In a lazy-tongs rivet setter, nine of these pins hinge the lattice together. Each passes through four links, 2.8 mm thick, and two 0.5 mm shims, one between each outer link and its inner neighbour. All have 6 mm holes.

The links must turn freely for the tool's life, with 0.1 to 0.8 mm of total end play, however hard the pin is fastened. Users never take the joint apart.

The worst load comes near closure, when the two outer links push one way and the two inner ones the other, with 2.8 kN in all. Taken from the middle of the stack, there is 12 mm of room above and below.

The joint is oiled now and then, and sees dust and damp. Yearly number: 90,000.

An ordinary rivet would squeeze the links when it is set, so this one has a shoulder. Its 5.85 mm shank is 12.7 mm long, against a stack of 4 x 2.8 + 2 x 0.5 = 12.2 mm, which leaves 0.5 mm of play. Beyond the shank a 4.2 mm stem takes a standard M4 washer. The tail is spun over to 6.3 mm and clamps the washer on the shoulder, never on the links.

Each outer link passes 1.4 kN to its neighbour, about 3.5 mm away between their middles. That bends the shank with 4.9 N m, or about 250 MPa.

The head is 7.5 mm across and 1.8 high, wide enough to hold the links and small enough to form easily. With washer and tail, the rivet stays well inside the room.

At 90,000 a year it is cold headed from 23MnB4 wire. I leave it unhardened so that the tail can be spun, and zinc plate it first.

CAD program (CadQuery, mm):

```python
"""Lattice rivet."""

import cadquery as cq

LINK_T = 2.8
SHIM_T = 0.5
LAYER_PLAY = 0.1
HEAD_D, HEAD_H, HEAD_R = 7.5, 1.8, 1
RIVET_D = 5.85
STEM_D, TAIL_D, TAIL_H = 4.2, 6.3, 1.4  # the stem in the washer, and the tail as spun over
WASHER_T = 0.8
LATTICE_GRIP = 4 * LINK_T + 2 * SHIM_T + 5 * LAYER_PLAY


def rivet_head(z, d, height):
    return (
        cq.Workplane("XY")
        .workplane(offset=z)
        .circle(d / 2)
        .extrude(height)
        .edges(">Z" if height > 0 else "<Z")
        .fillet(HEAD_R)
    )


grip = LATTICE_GRIP

stem = (
    cq.Workplane("XY")
    .workplane(offset=-grip / 2)
    .circle(STEM_D / 2)
    .extrude(-WASHER_T)
)

rivet = (
    cq.Workplane("XY")
    .cylinder(grip, RIVET_D / 2)
    .union(rivet_head(grip / 2, HEAD_D, HEAD_H))
    .union(stem)
    .union(rivet_head(-grip / 2 - WASHER_T, TAIL_D, -TAIL_H))
)

result = rivet
```
